This plate heats a removable tube block to 100 °C in a bench mixer. It is also the floor of the wet tray, so spills and 70% ethanol must not pass. Positions are in mm from its centre.

On top:
- block, flat foot 73 × 108.6; M4 screws at (0, -58.3) and (±18, 58.3) reach 12 mm below the top face
- collar with 84 × 132 gasket, M3 at (±32, ±60.3)

Below:
- four 8 mm posts, M3 at (±32, ±50)
- film heater, 80 × 88 × 0.3, centred; a flat pressure plate, M3 at (±21, ±49), squeezes its 3 mm sponge pads to 2.2
- cut-out, M3 at (±12, 53); thermistor, M4 at (-9, -52); earth, M4 at (24, -59.5)

All screws but the block's enter 5 mm at most. The plate circles 3 mm across at 1,800 rpm, so save mass. Wherever it stops, the cover's 89 × 135 opening must pass over it. Yearly need: 1,500.

Heat must cross a flat joint, and liquid must find no way down. I mill the plate from 6061 aluminium, which spreads heat well, flat on both faces, and anodise it against spills. The threads and the earth point stay bare.

It measures 84 × 131 × 8 mm. With the platform stopped at the worst angle, the cover still passes with 1 mm at the sides and 0.5 mm at the ends.

All tapped holes are blind: 5.8 mm of thread in holes 6.9 mm deep, which leaves 1.1 mm of metal. That needs flat bottoms, as drawn: a common 118° drill point would go 1.0 mm deeper under the M4 threads and leave 0.1 mm. So I drill short, finish the holes to depth with a flat-ended cutter and thread them with a bottoming tap. The block's screws reach 12 mm down, more than the plate's thickness. Their three 6.35 mm holes therefore go through, and closed steel clinch nuts seal them from below.

A channel 90 mm wide and 2.5 mm deep crosses the underside. It holds the 0.3 mm heater and the pads at 2.2 mm, so the pressure plate can be screwed down flat and the squeeze is always right. It also saves 84 × 90 × 2.5 × 0.0027 = 51 g.

The model, in FreeCAD:

```python
"""Heating plate."""

import FreeCAD as App
import Part
from FreeCAD import Vector

UP = Vector(0, 0, 1)
DOWN = Vector(0, 0, -1)


def corners(a, b, x=0, y=0):
    return [(x + i * a, y + j * b) for i in (-1, 1) for j in (-1, 1)]


POSTS = corners(32, 50)
HOT = (84, 131)
HOT_T = 8
HOT_R = 5
HOT_THREAD = (5.8, 6.9)
HEATER = (80, 88)
SENSOR_AT = (-9, -52)
HOT_EARTH = (24, -59.5)
CHANNEL = (HEATER[1] + 2, 2.5)
PRESS_SCREWS = corners(21, 49)
CUTOUT_Y, CUTOUT_PITCH = 53, 24
CUTOUT_SCREWS = [(s * CUTOUT_PITCH / 2, CUTOUT_Y) for s in (-1, 1)]
WELLS = (5, 7)
WELL_PITCH = (15, 15.8)
SLOT_W = 2
BLOCK = tuple(n * pitch - SLOT_W for n, pitch in zip(WELLS, WELL_PITCH))
EAR_R = 4
EARS = [(x, s * (BLOCK[1] / 2 + EAR_R)) for x, s in ((0, -1), (-18, 1), (18, 1))]
NUT_HOLE = 6.35
COLLAR_SCREWS = corners(32, 60.3)


def tapped(d, depth, drilled, at, direction):
    """The cutter for a blind thread from a point along a direction, with the drilled hole under it."""
    core = {3: 2.5, 4: 3.3, 5: 4.2}[d]
    thread = Part.makeCylinder(d / 2, depth, at, direction)
    return thread.fuse(Part.makeCylinder(core / 2, drilled, at, direction))


def make_heating_plate():
    """The floor of the wet tray, its underside at z = 0. Only the block's three screw holes go through; closed nuts seal them."""
    plate = Part.makeBox(HOT[0], HOT[1], HOT_T, Vector(-HOT[0] / 2, -HOT[1] / 2, 0))
    plate = plate.makeFillet(HOT_R, [e for e in plate.Edges if e.BoundBox.ZLength > HOT_T / 2])

    # The channel is open at both sides of the plate
    cuts = [Part.makeBox(HOT[0] + 2, CHANNEL[0], CHANNEL[1] + 1,
                         Vector(-HOT[0] / 2 - 1, -CHANNEL[0] / 2, -1))]
    for x, y in EARS:
        cuts.append(Part.makeCylinder(NUT_HOLE / 2, HOT_T + 2, Vector(x, y, -1)))
    for d, places in ((3, POSTS + PRESS_SCREWS + CUTOUT_SCREWS), (4, [SENSOR_AT, HOT_EARTH])):
        for x, y in places:
            cuts.append(tapped(d, *HOT_THREAD, Vector(x, y, 0), UP))
    for x, y in COLLAR_SCREWS:
        cuts.append(tapped(3, *HOT_THREAD, Vector(x, y, HOT_T), DOWN))
    return plate.cut(cuts).removeSplitter()


result = make_heating_plate()
Part.show(result)
```
